- Closes an outdoor wiring box against rain and dust.
- Datum: the box's centre and the front face of its rim. The rim is 292 x 354 mm and 3 mm thick.
- A foam gasket, middle line 262 x 324 mm, leaves 4 mm between door and rim when shut and pushes back with about 100 N.
- Hinge axis: upright, 148 mm to the right and 14 mm behind the rim's face. Two knuckles, 10 mm in diameter and 25 mm long, are centred at heights of -83 and +111 mm.
- Lock: at 95 mm to the left, mid-height; 19 mm barrel with two upright flats 16 mm apart, which must not turn.
- A rating plate of 192 x 314 mm goes on the front, its centre 24 mm to the right.
- 300 a year.

Rain should never reach the gasket directly, so the door is a shallow tray whose skirts pass round the rim. It measures 306 x 362 mm and is 16 mm deep. The skirts end 7 mm behind the rim's back face, and clear its edge by 5 mm at the sides and 2 mm at top and bottom. The right skirt's edge also lands on the knuckles, which are welded there.

DC01 sheet folds well, and 2 mm with four skirts is stiff enough to press the foam evenly. The blank is laser-cut and folded with a 2 mm inside radius. The side skirts run the full height and the other two fit between them with 0.5 mm at each end; a small bend relief stays open at each front corner. The lock's hole is 19.4 mm with flats at 16.4 mm, so the barrel can't turn. Paint follows the welding.

The part in OpenSCAD (millimetres):

```openscad
/*
Door. A small bend relief stays open at each front corner.

The origin is the middle of the panel's inside face, 4 mm in front of the rim's face when shut; x is to the right, y up and z toward the front.
*/

$fn = 96;

SIDES = [-1, 1];
DOOR_W = 306;
DOOR_H = 362;
DOOR_D = 16;
DOOR_T = 2;
SKIRT_L = DOOR_W - 2 * DOOR_T - 1;
LOCK_X = -95;
LOCK_D = 19;
LOCK_FLATS = 16;

t = DOOR_T;
bend = 2 * DOOR_T;
eps = 0.01;

// Section with its two top corners rounded
module block(span, bottom, top, radius) {
    hull() {
        translate([-span / 2, bottom])
            square([span, top - radius - bottom]);
        for (s = SIDES)
            translate([s * (span / 2 - radius), top - radius])
                circle(radius);
    }
}

module bent(span, t, radius, width) {
    bottom = DOOR_T - DOOR_D;
    rotate([90, 0, 0])
        linear_extrude(width, center = true)
            difference() {
                block(span, bottom, t, radius + t);
                block(span - 2 * t, bottom - eps, 0, radius);
            }
}

module lock_hole(depth) {
    translate([LOCK_X, 0, 0])
        linear_extrude(depth)
            intersection() {
                circle(LOCK_D / 2 + 0.2);
                square([LOCK_FLATS + 0.4, 2 * LOCK_D], center = true);
            }
}

module panel(span, length, skirt) {
    bent(span, t, t, length - 2 * bend);
    // the skirts run on to close the corners
    for (s = SIDES)
        translate([s * (span - t) / 2, 0, t - DOOR_D])
            linear_extrude(DOOR_D - bend)
                square([t, skirt], center = true);
}

difference() {
    union() {
        panel(DOOR_W, DOOR_H, DOOR_H);
        rotate(90) panel(DOOR_H, DOOR_W, SKIRT_L);
    }
    translate([0, 0, -eps]) lock_hole(t + 2 * eps);
}
```
